When a magnetic trip fires, its plunger has two things to do: pull a trip bar and knock a live contact open. Your part links the plunger to both, and insulates it from them.

Heights are from the plunger's top face at rest. The plunger is 8 mm long, with a 2.3 mm bore narrowed to 1.7 mm over the middle 1 mm, and moves down 2.5 mm. Above, the rod passes 2.9 mm holes and a spring 3.0 mm inside, which stands on a deck at 2.5 and pushes up on a steel washer, 5 x 2.2 x 0.3 mm. The washer goes on after the spring and must then stay. It should meet the trip bar, whose top is at 7.8, after 1.1 mm.

Below, the rod passes a 2.3 mm hole. The contact's top is at -21.4 and must be pushed 0.5 mm. The pull is up to 2.6 N. 1.5 million a year.

Moulding the rod straight through the plunger saves an assembly step, and the plunger's waist then locks it both ways. Flame-retardant PA6 with 30% glass insulates and is stiff enough for a thin rod.

The washer's shoulder follows from the trip bar: 7.8 plus 1.1 is 8.9 mm. Up to there the rod is 2.6 mm thick, which clears the 2.9 mm holes and the spring. A 2.1 mm stud goes on through the washer. Once spring and washer are in place, its end is heat staked to a head 3.4 mm across and 0.8 mm high, wider than the washer's 2.2 mm hole. No clip is needed.

Below the plunger the rod is 1.9 mm, 0.2 mm a side in the 2.3 mm hole. Its tip is at -19.4, so it meets the contact after 2.0 mm and pushes it for the last 0.5 mm of stroke.

The part in FreeCAD (millimetres):

```python
"""Striker. Moulded through the plunger, whose waist keys it; the washer that pulls the trip bar is staked down on its shoulder.

The plunger's top face at rest, the brief's zero, is at z = 37 here.
Drawn as staked; it is moulded with a plain stud that stands 2.1 mm above the washer and holds the head's volume.
"""

import FreeCAD as App
import Part
from FreeCAD import Vector

contact_z = 17.2
contact_t = 1
plate_z = (contact_z + contact_t, 19.6)
yoke_t = 1
core_z = (plate_z[1] + yoke_t, 26.5)
stroke, plunger_bore, plunger_waist, plunger_top = 2.5, 2.3, (1.7, 1), 37
striker_d, striker_stud, striker_z, striker_washer, striker_head = 2.6, 2.1, (17.6, 45.9), (5, 2.2, 0.3), (3.4, 0.8)


def span(size, middle=0):
    return middle - size / 2, middle + size / 2


def post(d, w):
    return Part.makeCylinder(d / 2, w[1] - w[0], Vector(0, 0, w[0]))


plunger_l = plunger_top - core_z[1] - stroke
plunger_z = plunger_top - plunger_l
waist_z = span(plunger_waist[1], plunger_z + plunger_l / 2)
head = striker_head

top = striker_z[1] + striker_washer[2]
striker = post(1.9, (striker_z[0], plunger_z)).multiFuse([
    post(plunger_bore, (plunger_z, waist_z[0])),
    post(plunger_waist[0], waist_z),
    post(plunger_bore, (waist_z[1], plunger_top)),
    post(striker_d, (plunger_top, striker_z[1])),
    post(striker_stud, (striker_z[1], top)),
    post(head[0], (top, top + head[1])),
]).removeSplitter()

result = striker
Part.show(result)
```
